- One sheet of the stator core in a three-phase, 1 kW servo motor. The core is 71 mm long.
- Rotor: eight poles, 40 across, turning at 3000 rpm (200 Hz in the iron). The gap's field is at most about 1 T.
- Winding: twelve coils, one on each tooth, each 28 turns of wire 0.92 across. A needle 2 wide lays them through the slot's mouth.
- Each slot and its mouth are lined with laminate 0.19 thick.
- Housing: aluminium, bore 75. The core must sit tight in it when cold. A radial pin 5 across, straight above one tooth, clocks the core and reaches in to radius 36.1.
- The core must hold together as a block before it is wound.
- 1,420,000 sheets a year.

At 200 Hz the iron needs thin sheets, and 0.5 mm M400-50A is a common grade that stamps well. A progressive die is the only sensible process at this number.

The bore is 41, for a gap of 0.5. Each tooth gathers the field of a 10.7 mm pitch into 6.4 mm of width, so 1 T in the gap becomes at most about 1.7 T, near the steel's knee. Narrower teeth would saturate. The fluxes of neighbouring teeth lie a third of a cycle apart, so the yoke between them carries up to 1/√3, or 0.58, of a tooth's flux. It needs 0.58 × 6.4 = 3.7 and is 3.8 at its thinnest behind the slots.

The slot mouth is 2.9 wide. The liner and its play leave about 2.5, which passes the 2 mm needle.

The outside is 75.09, so the core is shrunk into the heated housing. A notch 5.2 wide takes the pin; beside that one tooth it narrows the yoke to about 2.9, short of the 3.7, so the iron there saturates at the flux's peak, which I accept. Three half-sheared pegs, 1.22 across in hollows of 1.2, lock each sheet to the next in the die, so the core leaves it as a block. They lie in the teeth, clear of the slots. With pegs on every sheet, each core would also lock to the next one in the die. So in one sheet of every 142, the end one on the pegs' side, the die pierces the three places right through at 1.2. That sheet has no pegs, and its holes grip those of its neighbour, which reach 0.3 into its 0.5. The program builds it as `end_sheet`, and the other 141 as `result`.

The part in CadQuery (millimetres):

```python
"""Stator lamination."""

from math import cos, radians, sin, tan
import cadquery as cq

REAR_BORE = 75
SLOTS = 12
SHEET_T = 0.5
LOCK_D, LOCK_H, LOCK_GRIP = 1.2, 0.3, 0.02  # half-sheared pegs lock each sheet to the next in the die
STATOR_LOCK_R = 31.5
SHRINK_FIT = 0.09
PIN_NOTCH_W, PIN_NOTCH_Y = 5.2, 36.1
STATOR_BORE = 41
TOOTH_W = 6.4
SLOT_MOUTH, SLOT_TOP, SLOT_BOTTOM, SLOT_R, SLOT_TOP_R = 2.9, 22.1, 33.4, 0.7, 0.3


def polar(r, angle):
    return r * cos(radians(angle)), r * sin(radians(angle))


SLOT_PITCH = 360 / SLOTS
STATOR_LOCKS = [polar(STATOR_LOCK_R, a) for a in (30, 150, 270)]


def lean(height, angle):
    return height * tan(radians(angle))


def on_flank(y):
    """The point on a tooth's flank at that height in the slot, which points along Y."""
    return lean(y, SLOT_PITCH / 2) - TOOTH_W / 2 / cos(radians(SLOT_PITCH / 2)), y


SLOT_ROOT, SLOT_CORNER = on_flank(SLOT_TOP), on_flank(SLOT_BOTTOM)


def slot():
    half = [(SLOT_MOUTH / 2, STATOR_BORE / 2 - 1), (SLOT_MOUTH / 2, SLOT_TOP), SLOT_ROOT, SLOT_CORNER]
    return (
        cq.Workplane("XY")
        .polyline([*half, *[(-x, y) for x, y in half[::-1]]])
        .close()
        .extrude(SHEET_T)
        .edges("|Z")
        .edges(">Y")
        .fillet(SLOT_R)
        .edges("|Z")
        .edges(">>Y[1]")
        .fillet(SLOT_TOP_R)
    )


def pin_notch():
    return (
        cq.Workplane("XY", origin=(0, PIN_NOTCH_Y, 0))
        .box(PIN_NOTCH_W, 2, SHEET_T, centered=(True, False, False))
        .edges("|Z")
        .fillet(0.3)
    )


def make_sheet():
    """A sheet with pegs and hollows."""
    slot_tool = slot().val()
    pegs = (
        cq.Workplane("XY", origin=(0, 0, SHEET_T))
        .pushPoints(STATOR_LOCKS)
        .circle((LOCK_D + LOCK_GRIP) / 2)
        .extrude(LOCK_H)
    )
    return (
        cq.Workplane("XY")
        .circle((REAR_BORE + SHRINK_FIT) / 2)
        .circle(STATOR_BORE / 2)
        .extrude(SHEET_T)
        .polarArray(0, SLOT_PITCH / 2, 360, SLOTS)
        .eachpoint(lambda loc: slot_tool.moved(loc), combine="cut")
        .cut(pin_notch())
        .pushPoints(STATOR_LOCKS)
        .circle(LOCK_D / 2)
        .cutBlind(LOCK_H)
        .union(pegs)
    )


result = make_sheet()
```
